This part stands on the robot's equipment deck and carries the lidar, the camera mast and the middle of the top cover.

Datum: deck top, on the mast's axis; x sideways.
- Deck threads M5: x ±88, 160 mm ahead and 70 behind.
- All three loads stand 112 mm above the deck.
- Mast: two feet 104 mm long, M5 screws at x ±42, 36 mm ahead and behind.
- Lidar: axis 135 mm ahead, four M4 threads in its base on a 76 mm circle, lead from below.
- Cover: M4 screws from above at x ±42, 68 mm ahead and 78 behind.
- The mast's leads come down its axis. Bundles of up to 40 mm cross to both sides, 20 and 110 mm ahead, about 45 mm above the deck.
- Free width: ±60 mm at the top, ±98 at the deck.

Worst load: 200 N sideways on a camera, 401 mm above the deck. Sheltered. 100 a year.

A side push of 200 N at 401 mm wants wide feet, while the cover wants a narrow top. A hat section gives both: 116 mm wide on top, with legs that lean out by 8 degrees to feet screwed 176 mm apart. The screws on one side then hold 80 N m / 0.176 m = 456 N.

It is 290 mm long, laser-cut and folded from 3 mm 5052. At the top the push is 57.8 N m. The legs answer with 498 N, 16 mm from the mast's screws, so the sheet bends by 8 N m over the mast's 104 mm, less two 6.4 mm holes: 58 MPa, under a third of the yield.

The cover's screws go into nuts pressed in from below, because nobody can hold a nut under there once the shelf is on the deck. The mast's screws get pressed-in nuts too. The lidar is screwed from underneath through 4.5 mm holes. Two 36 mm holes pass the leads down, and two 50 mm holes in each leg let the bundles cross. On bare edges the bundles would chafe as the robot drives, so all four holes in the legs get rubber edging, at most 2 mm thick, before the leads go in; that leaves 46 mm for a 40 mm bundle. The leads that hang through the mast's 36 mm hole can swing against its edge, so it gets the same edging, which leaves them 32 mm. The lidar's hole stays bare, because its lead starts in the middle of it, and an edging would lift the lidar off the sheet.

The part in build123d (millimetres):

```python
"""Shelf. Carries lidar, mast and top cover.

The origin lies on the floor under the mast's axis, 303 mm below the deck's top; ahead is -Y.
"""

import math
from build123d import *

def polar(r, angle):
    return (r * math.cos(math.radians(angle)), r * math.sin(math.radians(angle)))


def circle_of(count, r, first=0):
    return [polar(r, first + 360 * k / count) for k in range(count)]


def four(x, y, cx=0, cy=0):
    return [(cx + a * x, cy + b * y) for a in (-1, 1) for b in (-1, 1)]


CLEAR = {2: 2.4, 3: 3.4, 4: 4.5, 5: 5.5, 6: 6.6}
CLINCH_HOLE = {4: 5.4, 5: 6.4}
TUB_Z1 = 300
DECK_T = 3
DECK_Z = TUB_Z1 + DECK_T
SHELF_X, SHELF_FOOT, SHELF_LEAN, SHELF_Y, SHELF_Z, SHEET_T = 58, 96, 8, (-194, 96), 415, 3
SHELF_SCREWS = [(x, y) for x in (-88, 88) for y in (-160, 70)]
MAST_SCREWS = four(42, 36)
CABLE_WAY = 36
LIDAR_Y = -135
LIDAR_SCREWS = circle_of(4, 38, 45)
NECK_SCREWS = [(-42, 78), (42, 78), (-42, -68), (42, -68)]


def both_sides(half):
    """A line that is symmetrical about X = 0, from its +X half."""
    return half + [(-p[0], *p[1:]) for p in half[::-1] if p[0]]


def rounded(corners):
    """A face from corners (x, y, radius)."""
    points = [Vector(c[0], c[1]) for c in corners]
    ends = []
    for a, p, b, c in zip(points[-1:] + points, points, points[1:] + points[:1], corners):
        r, u, v = c[2] if len(c) > 2 else 0, (a - p).normalized(), (b - p).normalized()
        half = math.radians(u.get_angle(v)) / 2
        ends.append((p + u * (r / math.tan(half)), p + (u + v).normalized() * (r / math.sin(half) - r), p + v * (r / math.tan(half))) if r else (p, None, p))
    edges = []
    for (start, mid, end), following in zip(ends, ends[1:] + ends[:1]):
        edges += ([Edge.make_three_point_arc(start, mid, end)] if mid else []) + [Edge.make_line(end, following[0])]
    face = Face(Wire(edges))
    return face if face.normal_at().Z > 0 else -face


def prism(corners, plane, start, end):
    """The outline on that plane, from start to end along its normal."""
    return Solid.extrude(plane.offset(start) * rounded(corners), plane.z_dir * (end - start))


def level(z):
    return Plane.XY.offset(z)


def holes(plane, spots, d, depth):
    """Plain holes into the piece under that plane."""
    add([Solid.make_cylinder(d / 2, depth, Plane(plane.from_local_coords((x, y, 0)), z_dir=-plane.z_dir)) for x, y in spots], mode=Mode.SUBTRACT)


def folded(line, t, r):
    """The section of a sheet whose outer face follows line, with its thickness to the left and that inner bend radius."""
    points = [Vector(p) for p in line]
    ways = [(b - a).normalized() for a, b in zip(points, points[1:])]
    outer, inner = [], []
    for p, u, v in zip(points, ways[:1] + ways, ways + ways[-1:]):
        turn, mitre = u.cross(v).Z, Vector(0, 0, 1).cross(u + v) * (t / (1 + u.dot(v)))
        radii = (0, 0) if abs(turn) < 1e-9 else (r + t, r) if turn > 0 else (r, r + t)
        outer.append((p.X, p.Y, radii[0]))
        inner.append((p.X + mitre.X, p.Y + mitre.Y, radii[1]))
    return outer + inner[::-1]


def hat(half, foot, z0, z1, t, lean=0):
    """A hat section that stands on its feet."""
    wide = half + (z1 - z0 - t) * math.tan(math.radians(lean))
    return folded(both_sides([(foot, z0 + t), (wide, z0 + t), (half, z1)]), t, t)


def along_y(section, y0, y1):
    return prism(section, Plane.XZ, -y1, -y0)


with BuildPart() as shelf:
    add(along_y(hat(SHELF_X, SHELF_FOOT, DECK_Z, SHELF_Z, SHEET_T, SHELF_LEAN), *SHELF_Y))
    holes(level(DECK_Z + SHEET_T), SHELF_SCREWS, CLEAR[5], SHEET_T)
    holes(level(SHELF_Z), MAST_SCREWS, CLINCH_HOLE[5], SHEET_T)
    holes(level(SHELF_Z), NECK_SCREWS, CLINCH_HOLE[4], SHEET_T)
    holes(level(SHELF_Z), [(x, LIDAR_Y + y) for x, y in LIDAR_SCREWS], CLEAR[4], SHEET_T)
    holes(level(SHELF_Z), [(0, 0), (0, LIDAR_Y)], CABLE_WAY, SHEET_T)  # the mast's gets rubber edging, the lidar's stays bare
    for s in (-1, 1):
        out, up = polar(1, SHELF_LEAN)
        holes(Plane(origin=(s * SHELF_X, 0, SHELF_Z), x_dir=(0, 1, 0), z_dir=(s * out, 0, up)), [(y, -s * 66) for y in (-110, -20)], 50, SHEET_T)  # for the bundles, with rubber edging of 2 mm at most

result = shelf.part
```
